At the end of a welding robot's wrist, a hollow tool flange turns in a bearing, and this part holds that bearing and keeps the grease in. Take the joint face to the wrist body as x = 0, forward positive. The wrist body is 128 mm square there, with M5 threads at (±50, ±50) and two 4 mm pins, 5 mm proud, a round one at (y, z) = (−56, −36) and a diamond one at (56, 36); the pins set a gear centre, so their holes must lie within 0.02 mm. The bearing is 100 mm across and 13 mm wide, starts at x = −0.3, and has an inner ring 84.2 mm across. A ring with twelve M3 screws on a 108 mm circle clamps it from behind. In front, an 80 × 95 × 8 mm shaft seal runs on the flange. A torch mount, 104 mm across, turns from x = 25 onward, and a 4 mm gauge pin, through a notch in the mount's rim, must find a hole 51.5 mm above the axis. Tipping moment 108 N m; spatter outside; 1,500 a year.

The hollows here are round and open to the front or the rear, so a permanent die casts it in A356 without cores, lying on its rear face.

The bearing's seat is bored from the rear, 12.7 mm deep, in the same set-up as the two pin holes. That ties the gear's centre to the pins. The holes are 4.02 mm, and the diamond pin takes up the scatter of their distance, so the housing slides on by hand.

A thin lip, 2.3 mm thick, parts bearing and seal. Its bore is about 88 mm: the outer ring rests on it, while the 84.2 mm inner ring turns free. The seal goes in from the front and ends flush at x = 23, 2 mm short of the torch mount.

Only the corners carry the housing screws, so they are only 11 mm thick, spot-faced to 9 mm, and the screw heads stay well behind the torch mount. With screws 100 mm apart, tipping loads each with 108 / (2 × 0.1) = 540 N.

The model, in build123d:

```python
"""Output housing. Here x = 0 is the wrist's centre, so the joint face to the wrist body lies at x = 70."""

import math
from collections import namedtuple
from functools import cache
from build123d import *

WRIST_GAUGE = 4
FLANGE_DATUM = (0, 51.5)
LEAD_IN = 0.5
PITCH = {3: 0.5, 4: 0.7, 5: 0.8, 6: 1, 8: 1.25, 10: 1.5, 12: 1.75, 16: 2}
CLEARANCE = {3: 3.4, 4: 4.5, 5: 5.5, 6: 6.6, 8: 9, 10: 11, 12: 13.5, 16: 18}
SLIDING_FIT = 0.02  # over the nominal size, in a bore that is pushed on a dowel or a keyed shaft by hand
CLAMP_GAP = 0.3  # pieces that clamp a bearing's ring meet only through that ring
WRIST_SQUARE = 128
WRIST_BLOCK = (50, 70)
WRIST_CORNERS = [(u * 50, v * 50) for u in (-1, 1) for v in (-1, 1)]
HOUSING_DOWELS = [(side * 56, side * 36) for side in (-1, 1)]  # reamed in one set-up with the bearing's seat, they fix the gear's centre
HOUSING_DOWEL = (4, 12)
OUTPUT_BEARING = (70, 100, 13)
OUTPUT_BEARING_X = WRIST_BLOCK[1] - CLAMP_GAP
OUTPUT_CLAMP_CIRCLE = 108
BEARING_FRONT = OUTPUT_BEARING_X + OUTPUT_BEARING[2]
OUTPUT_SEAL = (80, 95, 8)
OUTPUT_HOUSING = (79, 93)  # its ears and its front
WAYS = {"+X": ((1, 0, 0), (0, 1, 0)), "-X": ((-1, 0, 0), (0, -1, 0)), "+Y": ((0, 1, 0), (-1, 0, 0)),
        "-Y": ((0, -1, 0), (1, 0, 0)), "+Z": ((0, 0, 1), (1, 0, 0)), "-Z": ((0, 0, -1), (-1, 0, 0))}
Seat = namedtuple("Seat", "way level circles high fit", defaults=[False])  # a milled floor and the room above it
Holes = namedtuple("Holes", "way level points d deep kind", defaults=["drill"])  # kinds: drill, tap, ream, spot


def on(way, level, at=(0, 0)):
    """The place at (u, v) on a face, with its z along the way."""
    point = list(at)
    point.insert("XYZ".index(way[1]), level)
    return Plane(tuple(point), x_dir=WAYS[way][1], z_dir=WAYS[way][0]).location


def polar(radius, angle, at=(0, 0)):
    return at[0] + radius * math.cos(math.radians(angle)), at[1] + radius * math.sin(math.radians(angle))


def ring(d, count, start=0, at=(0, 0)):
    return [polar(d / 2, start + k * 360 / count, at) for k in range(count)]


def disc(d, at=(0, 0)):
    return [(*at, d / 2)]


def oblong(u0, u1, v0, v1, r):
    return [(u0 + r, v0 + r, r), (u1 - r, v0 + r, r), (u1 - r, v1 - r, r), (u0 + r, v1 - r, r)]


def seen_from(way, circles):
    """An outline in the coordinates of the face that looks that way."""
    return circles if sum(WAYS[way][1]) > 0 else [(-u, v, r) for u, v, r in circles[::-1]]


def outline(circles):
    """The face inside a chain of circles."""
    pairs = list(zip(circles, circles[1:] + circles[:1]))
    with BuildSketch() as sketch:
        if len(circles) == 1:
            with Locations(circles[0][:2]):
                Circle(circles[0][2])
        else:
            normals = [math.degrees(math.atan2(b[1] - a[1], b[0] - a[0]) - math.acos((a[2] - b[2]) / math.dist(a[:2], b[:2]))) for a, b in pairs]
            with BuildLine():
                for (a, b), before, after in zip(pairs, normals[-1:] + normals, normals):
                    turn = (after - before) % 360 if a[2] > 0 else -((before - after) % 360)
                    ThreePointArc(*(polar(a[2], before + turn * part, a) for part in (0, 0.5, 1)))
                    Line(polar(a[2], after, a), polar(b[2], after, b))
            make_face()
    return sketch.face()


def prism(way, level, circles, high, draft=0, edge=0):
    """An outline extruded from a level, with draft and a rounded top edge."""
    face = outline(seen_from(way, circles))
    with BuildPart() as part:
        extrude(face, high, taper=draft)
        if edge:
            fillet(part.faces().sort_by(Axis.Z)[-1].edges(), edge)
    return part.solid().moved(on(way, level))


def turned(axis, profile, at=(0, 0)):
    """A closed profile revolved about an axis; a third number rounds that corner."""
    with BuildPart() as part:
        with BuildSketch(Plane.XZ) as sketch:
            with BuildLine():
                Polyline([point[:2] for point in profile], close=True)
            make_face()
            for point in profile:
                if len(point) > 2:
                    fillet(sketch.vertices().sort_by_distance((*point[:2], 0))[0], point[2])
        revolve(axis=Axis.Z)
    return part.solid().moved(on("+" + axis, 0, at))


def cutters(cuts):
    """The solids that seats and holes take away. A seat that fits has a lead-in; a tapped hole is drilled three pitches deeper."""
    solids = []
    for cut in cuts:
        if isinstance(cut, Holes):
            r, profile = cut.d / 2, [(0, -cut.deep)]
            if cut.kind == "tap":
                core, floor = r - PITCH[cut.d] / 2, -cut.deep - 3 * PITCH[cut.d]
                profile = [(core, -cut.deep), (core, floor), (0, floor)]
            hole = turned("Z", [(0, 0), (r, 0), (r, -cut.deep), *profile])
            solids += [hole.moved(on(cut.way, cut.level, point)) for point in cut.points]
        elif cut.fit:
            r = cut.circles[0][2]
            bore = turned("Z", [(0, 0), (r, 0), (r, cut.high - LEAD_IN), (r + LEAD_IN, cut.high), (0, cut.high)])
            solids.append(bore.moved(on(cut.way, cut.level, cut.circles[0][:2])))
        else:
            solids.append(prism(cut.way, cut.level, cut.circles, cut.high))
    return solids


def machine(cuts):
    """Takes the seats, one by one, and then the holes out of the part that is being built."""
    for seat in cutters(cut for cut in cuts if isinstance(cut, Seat) or cut.kind == "spot"):
        add(seat, mode=Mode.SUBTRACT)
    holes = cutters(cut for cut in cuts if isinstance(cut, Holes) and cut.kind != "spot")
    if holes:
        add(holes, mode=Mode.SUBTRACT)


WRIST_OUTLINE = oblong(-WRIST_SQUARE / 2, WRIST_SQUARE / 2, -WRIST_SQUARE / 2, WRIST_SQUARE / 2, 16)
HOUSING_REAR = WRIST_BLOCK[1]  # metal on metal, with a film of flange sealant that isn't drawn
OUTPUT_CLAMP_SCREWS = ring(OUTPUT_CLAMP_CIRCLE, 12, 15)
OUTPUT_HOUSING_CUTS = [
    Seat("-X", HOUSING_REAR, oblong(-90, 90, -90, 90, 26), 3),
    Seat("-X", BEARING_FRONT, disc(OUTPUT_BEARING[1]), BEARING_FRONT - HOUSING_REAR, True),
    Seat("+X", OUTPUT_HOUSING[1], disc(140), 3),
    Seat("+X", OUTPUT_HOUSING[1] - OUTPUT_SEAL[2], disc(OUTPUT_SEAL[1]), OUTPUT_SEAL[2], True),
    Holes("+X", OUTPUT_HOUSING[0] + 3, WRIST_CORNERS, 10, 3, "spot"),
    Holes("+X", OUTPUT_HOUSING[0], WRIST_CORNERS, CLEARANCE[5], OUTPUT_HOUSING[0] - HOUSING_REAR),
    Holes("-X", HOUSING_REAR, OUTPUT_CLAMP_SCREWS, 3, 8, "tap"),
    Holes("-X", HOUSING_REAR, HOUSING_DOWELS, HOUSING_DOWEL[0] + SLIDING_FIT, 5.5, "ream"),
    Holes("+X", OUTPUT_HOUSING[1], [FLANGE_DATUM], WRIST_GAUGE, 5, "ream"),
]


@cache
def output_housing_skin():
    rear = HOUSING_REAR - 2
    with BuildPart() as skin:
        add(prism("+X", rear, WRIST_OUTLINE, OUTPUT_HOUSING[0] + 2 - rear, 2, 4))
        add(prism("+X", rear, disc(WRIST_SQUARE - 2), OUTPUT_HOUSING[1] - OUTPUT_SEAL[2] - rear, 2, 2))
        add(prism("+X", rear, disc(116), OUTPUT_HOUSING[1] + 2 - rear, 2))
        add(prism("-X", OUTPUT_HOUSING[1] + 3, disc(89), 32, 2), mode=Mode.SUBTRACT)
    return skin.part


with BuildPart() as housing:
    add(output_housing_skin())
    machine(OUTPUT_HOUSING_CUTS)

result = housing.part
```
